Needed: the rear cover of an orchard sprayer's fan, 200 a year, for sun, chemicals and knocks. Depths run forward from its rear face; positions are sideways/above ground in mm. Inside it sits a steel fan duct of 612 outside diameter, its axis at 880 and its depth 1 to 118. The air slot's rear wall stands at depth 115, its front wall at 222; the slot must stay open above 630 and be shut below. Six 16 mm steel rods end flush with the rear face, at ±282/1062, ±280/680 and ±62/1222, with M8 threads for the fan's guard. Two 22 mm stop buttons sit at ±112/1236, with contacts 47 deep to be fitted from the front. Its outline continues a front shell 656 wide, with shoulders at 1084 and crown at 1290.

This is a large hollow ring that people will bump. Rotomoulded HDPE gives a closed, tough double wall in one piece, resists crop chemicals, and its mould is affordable for 200 a year. The wall is 3 mm and the outside edges are rounded to 8 mm.

The mould decides the bore. It parts at a waist 2 mm outside the duct, and from there the bore opens by 1.5 degrees both ways so that both halves draw.

- Above 630 mm the ring is 115 mm deep and leaves the slot free. Below, a foot reaches forward to depth 221 and shuts it.
- The rods pass through 22 mm holes in front and 18 mm holes behind. The guard's screws therefore clamp steel on steel, and the plastic cannot creep under them.
- The buttons have 22.5 mm holes, with 50 mm hatches opposite for their contacts.
- The roof falls 8 degrees to the rear and sheds water. Four 8 mm drains underneath empty the hollow.

Holes are drilled in a jig.

CAD program (build123d, mm):

```python
"""Rear arch. x points forward, and the rear face lies at x = -905; y is sideways from the middle, z is above ground."""

import functools
import math
from build123d import *

RIGHT, LEFT = -1, 1
SIDES = (RIGHT, LEFT)
BODY_HALF = 328
FAN_Z = 880
REAR_ARCH_WALL = 3
ARCH_EDGE = 8
ARCH_SHOULDER_Z, ARCH_CORNER, ARCH_TOP = 1084, (168, 1272), 1290
ARCH_SKIRT = [(BODY_HALF, 620), (304, 480), (250, 398)]  # y, z
FAN_PLATE_X = -680
SLOT_REAR = -790
ARCH_REAR = -905
FAN_PLATE_T = 3
SLOT_Z = 630
ROOF_FALL = 8
FAN_D, TIP_GAP, SHROUD_T = 600, 4, 2
SHROUD_R = FAN_D / 2 + TIP_GAP + SHROUD_T
STRUT_SEAT = 18
STRUT_HOLE = 22
STOP_HATCH = 50
SHROUD_GAP = 2
BORE_WAIST_X, BORE_DRAFT = SLOT_REAR - ARCH_EDGE - 5, 1.5  # the rear arch's bore opens both ways from its waist, where the mould parts
ARCH_DRAINS, ARCH_DRAIN_D = [(x, side * 215) for x in (-870, -720) for side in SIDES], 8
STRUTS = [(side * y, z) for y, z in ((282, 1062), (280, 680), (62, 1222)) for side in SIDES]
STOP_AT = [(side * 112, 1236) for side in SIDES]
STOP_HOLE = 22.5


def grown(core, by):
    """The core with a skin of even thickness, which rounds every outside edge."""
    with BuildPart() as skin:
        add(core)
        offset(amount=by, kind=Kind.ARC)
    return skin.part


def arch_outline(inset=0, corner=0, skirt=ARCH_SKIRT):
    """The arch seen from the front: straight sides, slanted shoulders and a crowned top."""
    half = [*skirt[::-1], (BODY_HALF, ARCH_SHOULDER_Z), ARCH_CORNER]
    with BuildSketch() as flat:
        with BuildLine():
            Polyline(*[(-y, z) for y, z in half[::-1]], *half)
            ThreePointArc(ARCH_CORNER, (0, ARCH_TOP), (-ARCH_CORNER[0], ARCH_CORNER[1]))
        make_face()
        fillet(flat.vertices().filter_by(lambda v: abs(v.Y - ARCH_CORNER[1]) < 1), 70)
        if inset:
            offset(amount=-inset, kind=Kind.INTERSECTION, mode=Mode.REPLACE)
        if corner:
            fillet(flat.vertices().filter_by(lambda v: v.Y < ARCH_SHOULDER_Z + 1), corner)
    return flat.sketch


@functools.cache
def rear_arch_skin(inset=0):
    """A hollow ring round the fan, with a foot that shuts the slot from below."""
    foot_x = FAN_PLATE_X - FAN_PLATE_T - 1
    with BuildPart() as core:
        extrude(Plane.YZ.offset(ARCH_REAR + ARCH_EDGE) * arch_outline(ARCH_EDGE, skirt=ARCH_SKIRT), amount=foot_x - ARCH_REAR - 2 * ARCH_EDGE)
        roof = Plane.YZ.offset(SLOT_REAR) * arch_outline(ARCH_EDGE, skirt=[(BODY_HALF, 200)])
        extrude(roof, amount=150, dir=(1, 0, math.tan(math.radians(ROOF_FALL))), both=True, mode=Mode.INTERSECT)
        with BuildSketch(Plane.XZ) as slot:
            with Locations((SLOT_REAR - ARCH_EDGE, SLOT_Z - ARCH_EDGE)):
                Rectangle(300, 800, align=(Align.MIN, Align.MIN))
            fillet(slot.vertices(), ARCH_EDGE + 5)
        extrude(amount=400, both=True, mode=Mode.SUBTRACT)
        with BuildSketch(Plane.XZ) as bore:
            waist, flare = SHROUD_R + SHROUD_GAP + ARCH_EDGE, 200 * math.tan(math.radians(BORE_DRAFT))
            with Locations((BORE_WAIST_X, FAN_Z)):
                Polygon((-200, 0), (200, 0), (200, waist + flare), (0, waist), (-200, waist + flare), align=None)
            fillet(bore.vertices().sort_by_distance((BORE_WAIST_X, FAN_Z + waist, 0))[0], 100)
        revolve(axis=Axis((0, 0, FAN_Z), (1, 0, 0)), mode=Mode.SUBTRACT)
    return grown(core.part, ARCH_EDGE - inset)


def round_holes(holes):
    """Round holes as a sketch: {diameter: places}."""
    with BuildSketch() as flat:
        for d, places in holes.items():
            with Locations(*places):
                Circle(d / 2)
    return flat.sketch


with BuildPart() as arch:
    add(rear_arch_skin())
    add(rear_arch_skin(REAR_ARCH_WALL), mode=Mode.SUBTRACT)
    with BuildSketch(Plane.YZ.offset(ARCH_REAR)):
        with Locations(*STRUTS):
            Circle(STRUT_SEAT / 2)  # the struts pass through, so that the guard's screws clamp steel on steel
        with Locations(*STOP_AT):
            Circle(STOP_HOLE / 2)
    extrude(amount=2 * REAR_ARCH_WALL, mode=Mode.SUBTRACT)
    with BuildSketch(Plane.YZ.offset(SLOT_REAR)):
        with Locations(*STRUTS):
            Circle(STRUT_HOLE / 2)
        with Locations(*STOP_AT):
            Circle(STOP_HATCH / 2)
    extrude(amount=-2 * REAR_ARCH_WALL, mode=Mode.SUBTRACT)
    extrude(Plane.XY.offset(ARCH_SKIRT[-1][1]) * round_holes({ARCH_DRAIN_D: ARCH_DRAINS}), amount=2 * REAR_ARCH_WALL, mode=Mode.SUBTRACT)

result = arch.part
```
